- Shows a robot cart's entry number to people in front of it, in digits 80 mm high.
- Mounts on the front faces of two slotted aluminium uprights. Each is 30 mm wide, 74 mm between centres and 312 mm tall.
- From the uprights' foot, the lowest 75 mm are taken by a plate with screw heads. A lidar stands on the top and must not be masked.
- It is replaced when the number changes, without new holes in the uprights.
- Wind and the odd brush from a hand; nothing heavier.
- Sun and damp. 10 a year, plus spares.

A number that changes shouldn't leave holes behind, so the card is glued to the uprights' front faces and peeled off later.

It is 174 × 128 mm. The height leaves 24 mm above and below 80 mm digits. The width gives room for several digits and stands 35 mm past the uprights on each side, an overhang that 1 mm sheet can carry in wind.

It sits from 115 to 243 mm above the foot. That is 40 mm above the foot plate and 69 mm below the uprights' tops, so it masks nothing.

PET sheet resists damp and bends without cracking when a hand catches it. Sun turns plain PET yellow and brittle, so the sheet must be a UV-stabilised grade. It is cut flat by laser, so a different size costs only a new outline. The corners are rounded to 3 mm.

The model, in build123d:

```python
"""Mast card. y is the height above the ground, with the uprights' foot at y = 585; the front face lies on z = 0."""

from build123d import *

CARD = 1
MAST_CARD_W, MAST_CARD_Z = 174, (700, 828)


def polygon(points, plane=Plane.XY, radius=0):
    """A closed outline, with its corners rounded if a radius is given."""
    with BuildSketch(plane) as sketch:
        with BuildLine():
            Polyline(*points, close=True)
        make_face()
        if radius:
            fillet(sketch.vertices(), radius)
    return sketch.sketch


def mirrored(right_half):
    """An outline that is symmetric about x = 0."""
    return [*right_half, *((-x, y) for x, y in reversed(right_half))]


with BuildPart() as card:
    extrude(polygon(mirrored([(MAST_CARD_W / 2, z) for z in MAST_CARD_Z]), radius=3), amount=CARD, dir=(0, 0, 1))

result = card.part
```
